Door under the belly of a walking toy, over three AA cells. Parents open it with a tool, and its fastener must stay with it. 60,000 a year.

Lengths run back from the axis of an M2.5 threaded insert in the battery box; heights run up from the belly's outside.
- The insert's face is 4.4 mm up.
- Opening: from 5.5 to 64.2 mm back at the middle, 45.8 mm wide, its ends closing in by 3 degrees toward the sides. A bay 17.8 mm wide extends it to 4.7 mm ahead of the insert.
- The belly is 1.5 mm thick. Behind the opening the box leaves two notches above it, 7.8 mm wide and 2.8 high, 7.8 mm either side of the middle.
- Cells: up to 14.5 mm across, 15.6 apart, axes 9.1 mm up. A spring at its front keeps the middle one between 10.9 and 61.4 mm back, of which at least the last 1 mm is its plus pip. Dividers between them come down to 8.1 mm.
- Contacts and their lips fill the last 2.2 mm at each end of the cell bay (6 to 63 mm back), down to 4.5 mm.
- In a fall the cells strike the door with about 190 N.

The fall sets the design. A plain 1.5 mm plate held at its ends would bow by over 20 mm and let the cells out. So ribs run lengthwise. The two tall ones stand between the cells, 1.3 mm thick and up to 7.7 mm above the belly's outside, just below the dividers. With low ribs along the edges the section reaches about 260 mm4, and 190 N spread over 63.6 mm bows it by 5 x 190 x 63.6^3 / (384 x 2200 x 260) = 1.1 mm. At both ends the tall ribs drop to 4 mm to pass under the contacts.

At the rear, two tabs, 7 mm wide and 2.4 thick, reach 3.5 mm over the belly's edge. At the front, a tongue carries one M2.5 screw in a sunk well. A washer in a recess on the inner side rides on the screw's waist and keeps it in the door.

It is moulded in ABS. Its ends follow the opening's 3 degree taper with a 0.45 mm gap, and fillets of 0.4 mm run round the ribs' roots.

The model, in FreeCAD:

```python
"""Battery door. It stops the cells in a fall: ribs run from the screw's tongue to the two tabs.

y runs back and z up. The insert's axis is at x = 0, y = 28.5, and the belly's outside at z = 16.5.
"""

import math
import FreeCAD as App
import Part
from FreeCAD import Vector

DRAFT = 0.6
SHUT_OFF = 3  # the edges of an opening in a shell lean so much, since the mould's steel shuts on steel there
TAPER = math.tan(math.radians(SHUT_OFF))
WALL_R = 0.75
RIB_R = 0.4
FAR = 60  # beyond the door's sides and top
RUN = 0.2
CELL_PITCH = 15.6
BAY_X = 22.9
BAY_Y = (34.5, 91.5)
SHOULDER_T = 1.2
DOOR_Y, DOOR_Z, DOOR_SCREW_Y, DOOR_EAR, DOOR_EAR_R, DOOR_EAR_Z = (34, 92.7), (16.6, 18.1), 28.5, 8.6, 4.3, 20.9  # DOOR_Y: its opening at the middle, x = 0; DOOR_EAR: half width of its tongue
DOOR_GAP = 0.45  # at its ends
DOOR_SEAT_Z = 19
DOOR_WASHER = (4.6, 2.1, 0.5)
DOOR_RIB_T, DOOR_RIB_Z, DOOR_LIP_Z = 1.3, 24.2, 20.5  # tall ribs between the cells, low ones beside them and on the tongue: 190 N bow the door by 1 mm
DOOR_TABS_X, DOOR_TAB = (-CELL_PITCH / 2, CELL_PITCH / 2), (7, 3.5, 2.4)  # wide, reach over the belly's edge, thick
CONTACT_SLOT = 1


def block(xs, ys, zs):
    return Part.makeBox(xs[1] - xs[0], ys[1] - ys[0], zs[1] - zs[0], Vector(xs[0], ys[0], zs[0]))


def footed(solid, wall, radius):
    """A boss or rib that stands on the plane of a flat wall, with a fillet all round its root."""
    slab = block((-200, 200), (-200, 200), (wall - 1, wall))
    both = solid.fuse(slab)
    root = [e for e in both.Edges if abs(e.CenterOfMass.z - wall) < 1e-4 and e.Length < 100]
    return both.makeFillet(radius, root).cut(slab)


DOOR_HEEL_Y = DOOR_Y[1] - TAPER * (DOOR_TABS_X[1] + DOOR_TAB[0] / 2)  # the belly's edge under the door's tabs


def upright(xs, ys, z0, z1, draft=DRAFT):
    """A wall or pocket with that plan at z0, which narrows toward z1."""
    less = abs(z1 - z0) * math.tan(math.radians(draft))
    wires = []
    for z, e in ((z0, 0), (z1, less)):
        points = [Vector(xs[0] + e, ys[0] + e, z), Vector(xs[1] - e, ys[0] + e, z),
                  Vector(xs[1] - e, ys[1] - e, z), Vector(xs[0] + e, ys[1] - e, z)]
        wires.append(Part.makePolygon(points + points[:1]))
    return Part.makeLoft(wires, True, True)


def post(at, d, z0, z1, draft=DRAFT):
    height = abs(z1 - z0)
    return Part.makeCone(d / 2, d / 2 - height * math.tan(math.radians(draft)), height, Vector(at[0], at[1], z0), Vector(0, 0, z1 - z0))


(front, back), (low, high), t = DOOR_Y, DOOR_Z, DOOR_RIB_T / 2
wide, reach, thick = DOOR_TAB
tip, clear, edge = DOOR_SCREW_Y - DOOR_EAR_R, CONTACT_SLOT + SHOULDER_T + 0.6, BAY_X - 0.25
# its ends follow the tapered edges of the belly's opening
half = [(x, y + TAPER * x) for x, y in ((0, tip), (DOOR_EAR, tip), (DOOR_EAR, front + DOOR_GAP), (edge, front + DOOR_GAP))] + [(x, back - DOOR_GAP - TAPER * x) for x in (edge, 0)]
ribs = [upright((x - t, x + t), (tip + 1.5, back - 2.5), high, DOOR_RIB_Z).cut([block((-FAR, FAR), ys, (DOOR_LIP_Z, FAR)) for ys in ((0, BAY_Y[0] + clear + 1), (BAY_Y[1] - clear, 100))])
        for x in DOOR_TABS_X]
ribs += [upright((hand * x - t, hand * x + t), ys, high, DOOR_LIP_Z) for hand in (1, -1)
         for x, ys in ((edge - t, (front + 3.2, back - 3.2)), (DOOR_EAR_R - 0.9, (DOOR_SCREW_Y + 1, BAY_Y[0] + 4)))]
ribs += [upright(DOOR_TABS_X, (DOOR_SCREW_Y - 1.5 * t, DOOR_SCREW_Y + 1.5 * t), high, DOOR_LIP_Z), post((0, DOOR_SCREW_Y), 2 * DOOR_EAR_R - 0.2, high, DOOR_EAR_Z, 3)]

points = [Vector(x, y, low) for x, y in half] + [Vector(-x, y, low) for x, y in half[-2:0:-1]]
outline = Part.Face(Part.makePolygon(points + points[:1])).extrude(Vector(0, 0, DOOR_RIB_Z))
outline = outline.makeFillet(WALL_R, [e for e in outline.Edges if e.BoundBox.ZLength > 1 and abs(e.CenterOfMass.x) > 1])

door = outline.common(block((-FAR, FAR), (0, 100), (low, high)))
door = door.fuse([footed(solid, high, RIB_R) for solid in ribs])
door = door.common(outline)
door = door.fuse([block((x - wide / 2, x + wide / 2), (DOOR_HEEL_Y - 3, DOOR_HEEL_Y + reach), (high, high + thick)) for x in DOOR_TABS_X])
door = door.cut([post((0, DOOR_SCREW_Y), 5.8, low, DOOR_SEAT_Z, 2), Part.makeCylinder(1.35, 5, Vector(0, DOOR_SCREW_Y, low)),
                 post((0, DOOR_SCREW_Y), DOOR_WASHER[0] + RUN, DOOR_EAR_Z, DOOR_EAR_Z - DOOR_WASHER[2])])

result = door.removeSplitter()
Part.show(result)
```
